A crucible of molten oxides in lead oxide flux stands in a furnace at up to 1450 °C. Its vapour, or a spilt melt, must not reach the heaters and fibre lining around it. We need the vessel that keeps them apart; 20 a year.

Datum: furnace axis, floor of the recess in the hearth, z up. The vessel stands in this recess, which is 133 mm across and 4 deep. Inside it stands a pedestal, 116 across, with crucible and melt. From above, the cover's spigot of 117 dips in. Round the spigot hangs a felt ring, out to 140, whose free underside is at z = 218. It should be squeezed by 3 when cold and can take 3 more. A sight tube of 22 enters from the -y side. Its axis passes y = -51, z = 135 and leans outward at 34° from upright. The vessel must lift out through a hole of 160.

Dense alumina stands the heat and resists lead oxide vapour far longer than fibre does. The shape is a plain pot, pressed isostatically, machined green and fired.

An outside diameter of 130 leaves 1.5 mm all round in the recess. With a 5 mm wall the bore is 120, so the pedestal has 2 mm of room and the spigot 1.5. The floor is 5 thick too, so wall and floor shrink and heat alike.

The rim stands at 221, which squeezes the felt by 3. Firing spreads the height by about 1%, or 2.2 mm, so the rim is ground to 221 ± 0.1 afterwards. At 1450 °C the pot grows by about 221 × 1430 × 9e-6 = 2.8 mm, within the felt's reserve.

The sight tube gets a slanting hole of 25, on one side only. That leaves 111 mm² round the tube, with room for the spread of a fired part. Left open, this gap of 1.5 mm would let vapour out to the heaters and lining. So a sleeve of alumina fibre felt, 3 thick, is cemented into the hole, where the tube squeezes it to 1.5; it is renewed when the lead oxide has eaten it. Its outer edge is bevelled, so that the tube slides in with a turn. As the recess leaves the pot some play, the empty pot is shifted and turned until the tube stands in the middle of the hole. The tube's axis passes 33 mm from the middle of the foot, so at 1450 °C the pot's growth moves the hole across the tube by about 33 × 1430 × 9e-6 = 0.4 mm, and the hearth's growth adds up to 0.3. The sleeve can follow that; one 2 thick, squeezed by only 0.5, could not. The hole's lower edge is about 126 above the foot, so a spilt melt stays in.

The part in FreeCAD (millimetres):

```python
"""Liner. A pot round the crucible that the cover's gasket shuts: it keeps the lead oxide from heaters and lining, and holds a spilt melt.
The sight tube passes through its one hole, in a sleeve of alumina fibre felt that is cemented in."""

import math
import FreeCAD as App
import Part
from FreeCAD import Vector

DECK_Z = 980
BAR = 40  # profile 40 x 40, slot 8
MID_RAIL_Z = 420
TRAY_T = 5
TRAY_Z = MID_RAIL_Z + BAR / 2 + TRAY_T
CHAMBER_H = 210
BOARD_T = 50
CASING_FLOOR_T = 3
LINING_Z = TRAY_Z + CASING_FLOOR_T
RING_Z = LINING_Z + 2 * BOARD_T
PIER_H = 27
PIER_SUNK = 5
PIER_KEY = 2
HEARTH_T = 10
LINER_SPIGOT_H = 20
GASKET_T = 12
GASKET_SQUEEZE = 3
LINER_D, LINER_WALL, LINER_H, LINER_SIGHT_HOLE = 130, 5, CHAMBER_H + LINER_SPIGOT_H - GASKET_T + GASKET_SQUEEZE, 25
HEARTH_Z = RING_Z + PIER_H - PIER_SUNK - PIER_KEY + HEARTH_T
SIGHT_L = 455
SIGHT_ANGLE = 34
SIGHT_Y = -231
SIGHT_OUT = 133
Z = Vector(0, 0, 1)


def sin(degrees):
    return math.sin(math.radians(degrees))


def cos(degrees):
    return math.cos(math.radians(degrees))


SIGHT_WAY = Vector(0, -sin(SIGHT_ANGLE), cos(SIGHT_ANGLE))
SIGHT_FOOT = Vector(0, SIGHT_Y, DECK_Z) + SIGHT_WAY * (SIGHT_OUT - SIGHT_L)


def sight_line(foot, z):
    """The point of the sight tube's axis at the height z above the pot's foot, which stands at the height `foot` in the furnace."""
    return SIGHT_FOOT + SIGHT_WAY * ((foot + z - SIGHT_FOOT.z) / SIGHT_WAY.z) - Z * foot


bore = LINER_D - 2 * LINER_WALL
liner = Part.makeCylinder(LINER_D / 2, LINER_H)
liner = liner.cut(Part.makeCylinder(bore / 2, LINER_H, Vector(0, 0, LINER_WALL)))
floor_edges = [e for e in liner.Edges if e.CenterOfMass.z < LINER_WALL + 0.1]
liner = liner.makeFillet(2, floor_edges)
rim_edges = [e for e in liner.Edges if e.CenterOfMass.z > LINER_H - 0.1]
liner = liner.makeChamfer(1, rim_edges)
liner = liner.cut(Part.makeCylinder(LINER_SIGHT_HOLE / 2, SIGHT_L, sight_line(HEARTH_Z, CHAMBER_H / 2), SIGHT_WAY))

result = liner
Part.show(result)
```
